We need a removable cover for the hatch in the round rear end of a battery vehicle. Behind it are two sealed lead-acid batteries, which warm up on charge and can give off a little gas.

Angles are from the hatch's middle, about the vertical axis of the rounded end, and heights are from mid-hatch. The shell's outside radius is 330 mm and its sheet is 1.9 mm. The opening spans ±42° and is 194 mm high. Behind each side edge stands a steel jamb from 39° to 45°, with its face at radius 328.1 and M4 threads at ±40.5°, heights −75, 0 and 75. The cover should finish flush with the shell and come off with a hex key. It carries no load beyond a knock. Annual need: 150.

To finish flush, the cover has to be the shell's own thickness and curve, so it is 1.9 mm DC01, laser-cut flat and rolled to an outside radius of 330. It lies on the jambs, whose faces match its inside.

It is 192 mm high and spans 83.6°. That leaves 1 mm above and below and just over 1 mm at each side, enough for rolling error and paint. Six 4.5 mm holes match the jambs' threads.

Ventilation comes from two rows of eleven slots, each 6 mm wide and 20 mm high. The rows are 150 mm apart in height, so cool air enters low while warm air and gas leave high. Each row opens 11 × 120 = 1,320 mm². The slots keep to the middle ±20°, well away from the screws.

The model, in build123d:

```python
"""Battery cover. Angles about z start at one side edge of the cover, so the hatch's middle is at 41.8 degrees; z = 0 is mid-hatch."""

import math
from build123d import *

SHEET_T = 1.9
CLEAR = {3: 3.4, 4: 4.5, 5: 5.5, 6: 6.6, 8: 9}
END_R = 330
WALL_R = END_R - SHEET_T
HATCH_H = 194
HATCH_SPAN = 84
JAMB_SPAN = 6
COVER_GAP = (0.2, 1)
COVER_SCREW_Z = (-75, 0, 75)
VENT = (20, 6)
JAMB_SCREW = JAMB_SPAN / 4


def broken(profile):
    """The corners (r, z) of a turned section; a third number is that corner's chamfer."""
    points = []
    for k, (r, z, *size) in enumerate(profile):
        for other in (profile[k - 1], profile[(k + 1) % len(profile)]) if size else ():
            span = math.dist((r, z), other[:2])
            points.append((r + (other[0] - r) * size[0] / span, z + (other[1] - z) * size[0] / span))
        if not size:
            points.append((r, z))
    return points


def section(profile):
    with BuildSketch(Plane.XZ) as sketch:
        with BuildLine():
            Polyline(*broken(profile), close=True)
        make_face()
    return sketch.sketch


def radial(angle, r, z=0):
    """A place on a rolled wall about the z axis, facing out."""
    return Rot(0, 0, angle) * Pos(r, 0, z) * Rot(0, 90, 0)


def upright(inner, outer, high):
    return section([(inner, -high / 2), (outer, -high / 2), (outer, high / 2), (inner, high / 2)])


def make_cover(span, high, screw_z):
    with BuildPart() as cover:
        revolve(upright(WALL_R, END_R, high - 2 * COVER_GAP[1]), revolution_arc=span - 2 * COVER_GAP[0])
        with Locations(*[radial(span / 2 - COVER_GAP[0] + s * (span / 2 - JAMB_SCREW), WALL_R, z) for s in (1, -1) for z in screw_z]):
            Cylinder(CLEAR[4] / 2, 10, mode=Mode.SUBTRACT)
    return cover.part


with BuildPart() as cover:
    add(make_cover(HATCH_SPAN, HATCH_H, COVER_SCREW_Z))
    with Locations(*[radial(HATCH_SPAN / 2 - COVER_GAP[0] + a, WALL_R, z) for a in range(-20, 21, 4) for z in COVER_SCREW_Z[::2]]):
        Box(*VENT, 10, mode=Mode.SUBTRACT)  # air comes in low; warm air and the cells' gas go out high

result = cover.part
```
